Design the middle member of a two-axis levelling bowl for toddlers. It carries a food cup on one axis and hangs in a hand-held ring on the other, square to the first and crossing it at the centre, and both must turn fully.

Radii from that centre: the cup sweeps 44 mm at its two sockets, whose 4.3 mm bores run from 44 in to 42.8 mm, then open into 6.5 mm pockets ending at 41 mm. The cup snaps on through 3.4 mm throats. The ring's two seats have 4.3 mm bores from 49.2 to 50.4 mm, then 6.5 mm pockets ending at 52.8 mm; they are closed after assembly. A child may push the cup down with 50 N. Held with the ring's axis upright, the member must still spin easily. It is washed at 70 °C, and 200,000 are needed yearly.

Between the cup's 44 mm and the seats' 49.2 mm there is room for a thin band, so I make one of 44.5 mm inside radius and 16 mm depth, moulded in polypropylene with its four pins. It is 3.3 mm thick at pin level, against twisting, and 1.8 mm at the rims. The lower corner sweeps less than the 47.8 mm of the middle.

The pins are 4 mm, with 6 mm heads that catch behind the 4.3 mm bores even if the band flexes. At 50 N an outward pin takes 25 N up to 2.6 mm from the band, about 10 MPa; its root is rounded 0.8 mm.

Outward tips end at 52.5 mm, 0.3 mm short of the pocket, while their heads have 0.6 mm behind the lip. Held upright, the piece therefore spins on the narrow nose of its lower tip, with the upper head clear. The mould parts through all four pins, so it needs no slides.

The part in FreeCAD (millimetres):

```python
"""Gimbal."""

import FreeCAD as App
import Part
from FreeCAD import Vector
from math import copysign, radians, sqrt, tan

DRAFT = 1
SLOPE = tan(radians(DRAFT))
RIM_Z, RIM_ROUND = 7, 0.7
GIMBAL_R, GIMBAL_H, GIMBAL_RIM = 44.5, 16, 1.8  # inside radius, height, thickness at the rims
GIMBAL_WALL, GIMBAL_FULL = 3.3, 0.7  # at the pins' level, and how far the bulge reaches toward the rims; against twisting
PIN_D, PIN_ROOT = 4, 0.8
HEAD_D, HEAD_ROUND, NOSE = 6, 0.3, 1  # the narrow nose takes the thrust on the axis
CUP_TIP, CUP_HEAD, CUP_DOME = 41.3, 1.2, 0.3  # inward pins: radius of the tip, length of the head and of its dome
RING_TIP, RING_HEAD, RING_DOME = 52.5, 1.5, 1  # outward pins

ORIGIN = Vector(0, 0, 0)
X_AXIS = Vector(1, 0, 0)
Z_AXIS = Vector(0, 0, 1)


def pin_section(root_x, head_x, tip_x, dome, neck_d=PIN_D, head_d=HEAD_D, nose=NOSE):
    """Half the section of a pin on x with a domed head."""
    side = copysign(1, tip_x - root_x)
    head_r = head_d / 2
    rim = Vector(tip_x - side * dome, head_r, 0)
    tip = Vector(tip_x, 0, 0)
    round_start = Vector(head_x, head_r - HEAD_ROUND, 0)
    round_end = Vector(head_x + side * HEAD_ROUND, head_r, 0)
    inset = HEAD_ROUND * (1 - sqrt(0.5))
    round_middle = Vector(head_x + side * inset, head_r - inset, 0)

    neck = Part.makePolygon([
        tip,
        Vector(root_x, 0, 0),
        Vector(root_x, neck_d / 2, 0),
        Vector(head_x, neck_d / 2, 0),
        round_start,
    ])
    dome_curve = Part.BezierCurve()
    dome_curve.setPoles([rim, Vector(tip_x, nose, 0), tip])
    return Part.Face(Part.Wire(neck.Edges + [
        Part.Arc(round_start, round_middle, round_end).toShape(),
        Part.LineSegment(round_end, rim).toShape(),
        dome_curve.toShape(),
    ]))


def pin(section):
    """A pin on x."""
    return section.revolve(ORIGIN, X_AXIS, 360)


root_x = GIMBAL_R + GIMBAL_WALL / 2
ring_pin = pin(pin_section(root_x, RING_TIP - RING_HEAD, RING_TIP, RING_DOME))
cup_pin = pin(pin_section(root_x, CUP_TIP + CUP_HEAD, CUP_TIP, CUP_DOME)).rotated(ORIGIN, Z_AXIS, 90)
pins = [ring_pin, cup_pin]

bottom_z = RIM_Z - GIMBAL_H
top_r = GIMBAL_R + abs(RIM_Z) * SLOPE
bottom_r = GIMBAL_R + abs(bottom_z) * SLOPE
bulge_r = GIMBAL_R + GIMBAL_WALL
top_outer = Vector(top_r + GIMBAL_RIM, 0, RIM_Z)
bottom_outer = Vector(bottom_r + GIMBAL_RIM, 0, bottom_z)
inside = Part.makePolygon([
    bottom_outer,
    Vector(bottom_r, 0, bottom_z),
    Vector(GIMBAL_R, 0, 0),
    Vector(top_r, 0, RIM_Z),
    top_outer,
])
# one smooth curve from rim to rim, widest at z = 0
bulge = Part.BSplineCurve()
bulge.buildFromPolesMultsKnots(
    [
        top_outer,
        Vector(bulge_r, 0, GIMBAL_FULL * RIM_Z),
        Vector(bulge_r, 0, GIMBAL_FULL * bottom_z),
        bottom_outer,
    ],
    [3, 1, 3],
    [-RIM_Z, 0, -bottom_z],
    False,
    2,
)
band = Part.Face(Part.Wire(inside.Edges + [bulge.toShape()]))

gimbal = band.revolve(ORIGIN, Z_AXIS, 360)
rims = [
    edge for edge in gimbal.Edges
    if isinstance(edge.Curve, Part.Circle) and abs(edge.Curve.Center.z) > 1
]
gimbal = gimbal.makeFillet(RIM_ROUND, rims)
gimbal = gimbal.multiFuse(pins + [p.rotated(ORIGIN, Z_AXIS, 180) for p in pins]).removeSplitter()
# the roots of the outward pins
roots = [
    edge for edge in gimbal.Edges
    if root_x < abs(edge.CenterOfMass.x) < bulge_r and abs(edge.CenterOfMass.z) < PIN_D / 2
]
gimbal = gimbal.makeFillet(PIN_ROOT, roots)

result = gimbal
Part.show(result)
```
